In the tail of a hybrid airship, two push-pull cables move the elevator and a spring carries its weight. All three need a fixed point ahead of the elevator's horn.

- Stands on a square aluminium strut, 30 mm wide, with a 1.5 mm wall. The strut's top face falls 5.8° toward the tail.
- Datum: the middle of that face below the part.
- Cable fittings: two, M12, with their axes fore and aft, 91 mm above the datum and 17 mm to each side. Each clamps up to 30 mm of thickness with an 18 mm nut.
- Spring: hooked on at the centre, 56 mm above the datum, pulling aft with up to 370 N.
- Cables: 1.2 kN together, forward or aft.
- The shop can weld, but can't heat-treat afterwards.
- One is needed.

Both cables push and pull about 91 mm above the strut, so this is a short mast in bending. I use rectangular tube, 70 × 30 × 3 in 6061-T6, with its wide faces across the ship. The 30 mm depth is exactly what the fittings can clamp, and each fitting is held by two walls, which keeps it in line.

The fittings' holes are 12.5 mm, 34 mm apart, so their nuts clear each other. A 6.6 mm hole lower down takes the spring's hook. The foot is sawn at 5.8° to sit flat on a 6 mm pad on the strut.

Only the middle 30 mm of each wide wall lies over the strut, and that is the weakest place. The moment is 1.2 kN × 91 mm + 370 N × 56 mm = 130 N·m. Divided by the 27 mm between the walls and by 30 × 3 mm of metal, it gives 53 MPa if all of that metal bears. Straight on the strut it wouldn't: the strut's wall is only 1.5 mm, and its face gives way between the corners. By the usual rule for a plate welded across a box tube, 10 × (1.5 / 30) × (1.5 / 3) × 30 mm = 7.5 mm of each wall would count. That would make 214 MPa, about twice what welded 6061 bears before it yields.

That is why the foot stands on a pad. The pad is a piece of its own, which I ask of the strut's designer: 6 mm 6061-T6, 60 mm along the strut and 40 mm across, centred under the bracket and welded all round to the strut. It juts out 5 mm on each side, which leaves room for the welds. The bracket is then welded to the pad, and the model below is cut to end on the pad's top face.

With 6 mm of metal under the walls, the same rule gives 10 × (6 / 30) × (6 / 3) × 30 mm = 120 mm, more than there is, so all 30 mm counts. The foot ends 6 mm above the strut, where the moment is 1.2 kN × 85 mm + 370 N × 50 mm = 121 N·m, and so it bears 50 MPa. The pad spreads the moment along the strut's two sides: 130 N·m / (2 × 1.5 × 60² / 6 mm³) = 72 MPa. Both are below what welded 6061 bears.

CAD program (build123d, mm):

```python
"""Elevator bracket."""

import functools
import math
from build123d import *

RIBS = dict(enumerate([
    (2900, 2330, 2300, 930, 3.2), (4880, 2690, 2830, 1080, 3.3), (7320, 2990, 3260, 1210, 3.3),
    *[(y, 3380, 3400, 1300, 3.3) for y in (9760, 12200, 14640, 17080)], (20020, 3200, 3180, 1300, 3.3),
    (21960, 3100, 3050, 1210, 3.3), (24400, 2880, 2830, 1080, 3.3), (26840, 2640, 2650, 930, 3.1), (29280, 2350, 2300, 720, 2.8),
    (31720, 1700, 1820, 610, 2.7), (34160, 850, 900, 340, 2.2)], 1))
SPLICE = 2
RIB_TUBE = ("box", 25, 25, 0.8)
CANARD_Y, CAGE_POSTS, WING_SPARS, MAIN_GEAR_Y = 4000, (14340, 15560, 16780), (17390, 18490), 19870
SPINE_SIDE = 640
KEEL_Z = -340
SPINE = dict(enumerate([
    ((1220, 2610), 1.2, 1.2, 1), ((2610, CANARD_Y, 5480), 1.2, 1.2, 1),
    ((5480, 6700, 7920), 1.5, 1.5, 1), ((7920, 9140, 10360), 2.5, 1.5, 1),
    ((10360, 11580, 12800), 3, 2, 1), ((12800, *CAGE_POSTS[:2], 16170), 4.5, 2.5, 1.5),
    ((16170, CAGE_POSTS[2], *WING_SPARS, MAIN_GEAR_Y, 20610), 5, 3.5, 2.5), ((20610, 21350), 3.5, 3.5, 2.5),
    ((21350, 22570, 23790), 3, 2.5, 1.5), ((23790, 25010, 26230), 2.5, 2, 1.5),
    ((26230, 27450, 28670), 2, 1.5, 1.5), ((28670, 29890, 31110), 1.5, 1.5, 1.5),
    ((31110, 32330, 33550), 1.5, 1.5, 1.5)], 1))
SPINE_END = SPINE[len(SPINE)][0][-1]
SPINE_R = SPINE_SIDE / math.sqrt(3)
SPINE_Z = KEEL_Z + SPINE_R / 2
RIDGE_Z = SPINE_Z + SPINE_R
FIXED_GAP = 18
MOVING_GAP = 25
ELEVATOR_ARM = 145
TRIM_ARM = 110
TAIL_HINGE_Y = 35700
TAIL_SPAR = ("box", 70, 40, 4)
TAIL_STRUT = ("box", 30, 30, 1.5)
PAD = 6  # a plate of its own, welded to the strut under the bracket's foot
TAIL_SPARS = (RIBS[14][0] + SPLICE + (RIB_TUBE[2] + TAIL_SPAR[2]) / 2, TAIL_HINGE_Y - FIXED_GAP - TAIL_SPAR[2] / 2)
CAGE = ("box", 25, 25, 1.2)
CAGE_X = 337.5
PEDAL_REACH = 157.5
STICK = ("tube", 25, 25, 2.5)
ROLL_ARM_HALF = 24
SPRINGS = {"Pedal": (2, 16, 48, 130, PEDAL_REACH + MOVING_GAP), "Stick": (2, 24, 28, 255, CAGE_X - CAGE[1] / 2 - ROLL_ARM_HALF), "Trim": (3.5, 26, 64, 275, 410)}  # wire, outside, coils, free and fitted length
CONDUIT_HOLE = 12.5
BRACKET = ("box", 70, 30, 3)
ROD_BALL = 9
STICK_CONDUIT_X = (STICK[1] + ROD_BALL) / 2
ALLOY = "aluminium 6061-T6"
BARE = "aluminium"
X = Vector(1, 0, 0)
Y = Vector(0, 1, 0)
Z = Vector(0, 0, 1)


def piece(name, material=None, finish=None, masked=None, **entry):
    """Gives the piece that a function builds its name and its line in the list of pieces. masked: the faces that its coat leaves bare."""
    def named(make):
        @functools.cache
        def build(*args):
            part = make(*args)
            part.label, part.masked = name.format(*args), masked
            words = {"material": material, "finish": finish, **entry}
            part.entry = {k: v.format(*args) if isinstance(v, str) else v for k, v in words.items() if v}
            if "bought" not in entry:
                part.entry["folder"] = part.label.lower().replace(" ", "_").replace(".", "_")
            return part
        return build
    return named


def stock_section(stock):
    kind, w, h, wall = stock
    with BuildSketch() as section:
        if kind == "tube":
            Circle(w / 2)
            Circle(w / 2 - wall, mode=Mode.SUBTRACT)
        elif kind == "channel":
            Rectangle(w, h, align=(Align.CENTER, Align.MIN))
            with Locations((0, wall)):
                Rectangle(w - 2 * wall, h, align=(Align.CENTER, Align.MIN), mode=Mode.SUBTRACT)
        elif kind == "angle":
            Polygon((0, 0), (w, 0), (w, wall), (wall, wall), (wall, h), (0, h), align=None)
        else:
            Rectangle(w, h)
            if wall:
                Rectangle(w - 2 * wall, h - 2 * wall, mode=Mode.SUBTRACT)
    return section.sketch


def cut_length(stock, length, start=Z, end=Z, holes=(), cope=0, end_cope=0):
    """Stock along z. start, end: normals of the cuts; holes: (z or point, direction, d); cope: a saddle for a tube of that diameter, whose axis lies in the YZ plane, parallel to that cut."""
    first, last = (round((math.sqrt(d ** 2 - min(stock[1], 0.8 * d) ** 2) / 2 + 1) / abs(cut.Z)) if d else 0 for d, cut in ((cope, start), (end_cope, end)))
    holes = [(Vector(at) if isinstance(at, tuple) else Z * at, way, d) for at, way, d in [*holes, (0, start.cross(X), cope), (length, end.cross(X), end_cope)] if d]
    with BuildPart() as bar:
        extrude(Pos(0, 0, -3 * stock[1]) * stock_section(stock), length + 6 * stock[1])
        split(bisect_by=Plane((0, 0, first), z_dir=start * math.copysign(1, start.Z)), keep=Keep.TOP)
        split(bisect_by=Plane((0, 0, length - last), z_dir=end * math.copysign(1, end.Z)), keep=Keep.BOTTOM)
        for at, way, d in holes:
            with Locations(Plane(at, z_dir=way)):
                Cylinder(d / 2, 6 * max(stock[1:3]), mode=Mode.SUBTRACT)
    bar.part.sizes = dict(stock=stock, first=first, last=length - last, start=start, end=end, holes=holes, cope=cope)
    return bar.part


def strut(stock, foot, head, start=None, end=None, across=Y, **features):
    """A length from foot to head, cut to lie on faces with the normals start and end. Its place in the frame is .seat."""
    foot, head = Vector(foot), Vector(head)
    seat = Plane(foot, x_dir=across.cross(head - foot), z_dir=head - foot)
    cuts = [Z if n is None else Vector(n.dot(seat.x_dir), n.dot(seat.y_dir), n.dot(seat.z_dir)) for n in (start, end)]
    part = cut_length(stock, (head - foot).length, *cuts, **features)
    part.seat = seat.location
    return part


def tail_strut_line(level):
    """From a flange at the spine's end to the rear spar of the tailplane."""
    x, z, head = {"upper": (0, RIDGE_Z, 0), "lower": (SPINE_SIDE / 2, KEEL_Z, 45)}[level]
    return Vector(x, SPINE_END, z), Vector(head, TAIL_SPARS[1] - TAIL_SPAR[2] / 2, 0)


TRIM_SPRING_Y = TAIL_HINGE_Y - 10 - SPRINGS["Trim"][-1]


@piece("Elevator bracket", ALLOY, BARE)
def make_elevator_bracket():
    """Stands on a pad on the upper tail strut, and holds the trim spring and two conduits. Drawn upside down: the origin is the middle of its top end, 105 mm above the strut's face, and z points down"""
    foot, head = tail_strut_line("upper")
    y, up = TRIM_SPRING_Y - BRACKET[2] / 2, X.cross(head - foot).normalized()
    z = foot.Z * (head.Y - y) / (head.Y - foot.Y) + (TAIL_STRUT[1] / 2 + PAD) / up.Z
    holes = [((0, 0, 14 + ELEVATOR_ARM - TRIM_ARM), Y, 6.6), *[((s * STICK_CONDUIT_X, 0, 14), Y, CONDUIT_HOLE) for s in (1, -1)]]
    return strut(BRACKET, (0, y, ELEVATOR_ARM + 14), (0, y, z), end=up, holes=holes)


result = make_elevator_bracket()
```
